Background: in a two-stage planetary gearbox this gear takes the first carrier's torque to the second set of planets. The carrier has no bearing, so this gear's mesh helps to centre it.

Distances run forward from the carrier's rear face.
- Carrier: 4 mm thick, with an internal spline of 24 teeth, module 0.8, between diameters 18.1 and 19.4. The gear must sit tight and true in it.
- Planets: four of 24 teeth, module 0.8, 20°, on a 38.4 mm circle, from 4.9 to 15.3. The stage must give 4:1 in a fixed 72-tooth ring. Mesh play 0.08 mm, shared equally.
- A fixed washer of 22 mm bore surrounds the gear at 4.2 to 4.7.
- The next carrier's face is at 15.8; the gear may drift 0.4 towards it.
- Peak torque 20 N m, in grease.
- 5,000 a year.

A ratio of 4 in a 72-tooth ring means 72/3 = 24 teeth, the same number as the carrier's spline. So one hob cuts both: the teeth run the full 15.2 mm, and over the first 4 mm their tips are turned down to form the spline.

Those topped lands are ground to 19.42 mm, 0.02 mm tight in the carrier, which centres the gear. The flanks carry the torque. With 24 teeth touching over 0.65 mm of height and some 3 mm of length, 20 N m presses them with about 45 MPa.

Each planet takes 20,000 / (9.6 × 4) = 521 N, so the gear is 16MnCr5, case-hardened. It has no bore.

The tip diameter of 20.8 mm passes the fixed washer with 0.6 mm all round. The front end stops 0.6 mm short of the next carrier, so 0.2 mm is left after the drift.

CAD program (FreeCAD, mm):

```python
"""Second sun."""

import FreeCAD as App
import Part
from FreeCAD import Vector
from math import acos, cos, degrees, radians, sin, tan

SEAM = 0.3
PRESS = 0.02
MODULE, PRESSURE_ANGLE, THINNING = 0.8, 20, 0.04
SUN_TEETH = {1: 18, 2: 24}
CARRIER_T = {1: 4, 2: 8}
SUN_W = {1: 7.5, 2: 11.2}
SPLINE_D = 19.4

ORIGIN, Z = Vector(0, 0, 0), Vector(0, 0, 1)


def polar(radius, angle):
    return Vector(radius * cos(radians(angle)), radius * sin(radians(angle)), 0)


def revolved(*corners):
    """A half section of (radius, z), turned about z."""
    # the section stands in a tooth gap, so that the seam splits no tooth
    points = [polar(r, 180 / SUN_TEETH[2]) + Vector(0, 0, z) for r, z in corners]
    section = Part.Face(Part.makePolygon(points + points[:1]))
    return section.revolve(ORIGIN, Z, 360)


def spline(points):
    curve = Part.BSplineCurve()
    curve.interpolate(points)
    return curve.toShape()


def toothed(teeth, low, high, root, crest, thinning):
    """Involute flanks from radius low to high, joined by arcs through root and crest. A tooth lies on +x."""
    alpha = radians(PRESSURE_ANGLE)
    base = base_radius(teeth)
    half = 90 / teeth + degrees(tan(alpha) - alpha - thinning / (MODULE * teeth))
    radii = [low + (high - low) * (k / 4) ** 2 for k in range(5)]
    flank = [(r, half - degrees(tan(acos(base / r)) - acos(base / r))) for r in radii]
    up, down = [polar(r, -angle) for r, angle in flank], [polar(r, angle) for r, angle in flank]
    next_up = polar(flank[0][0], 360 / teeth - flank[0][1])
    tooth = [
        spline(up),
        Part.Arc(up[-1], polar(crest, 0), down[-1]).toShape(),
        spline(down[::-1]),
        Part.Arc(down[0], polar(root, 180 / teeth), next_up).toShape(),
    ]
    edges = [edge.rotated(ORIGIN, Z, 360 / teeth * i) for i in range(teeth) for edge in tooth]
    return Part.Face(Part.Wire(edges))


def base_radius(teeth):
    return polar(MODULE * teeth / 2, PRESSURE_ANGLE).x


def tip_d(teeth):
    return MODULE * (teeth + 2)


def spur(teeth, low, high):
    """A gear between two heights, the ends of its teeth chamfered to slide into mesh."""
    tip = tip_d(teeth) / 2
    outline = toothed(teeth, base_radius(teeth), tip, MODULE * (teeth / 2 - 1.25), tip, THINNING)
    gear = outline.translated(Vector(0, 0, low - 1)).extrude(Vector(0, 0, high - low + 2))
    return gear.common(revolved((0, low), (tip - SEAM, low), (tip + SEAM, low + 2 * SEAM),
                                (tip + SEAM, high - 2 * SEAM), (tip - SEAM, high), (0, high)))


sun = spur(SUN_TEETH[2], 0, CARRIER_T[1] + SUN_W[2])
sun = sun.cut(revolved((SPLINE_D / 2 - SEAM, 0), (SPLINE_D, 0), (SPLINE_D, CARRIER_T[1]),
                       ((SPLINE_D + PRESS) / 2, CARRIER_T[1]), ((SPLINE_D + PRESS) / 2, SEAM)))

result = sun
Part.show(result)
```
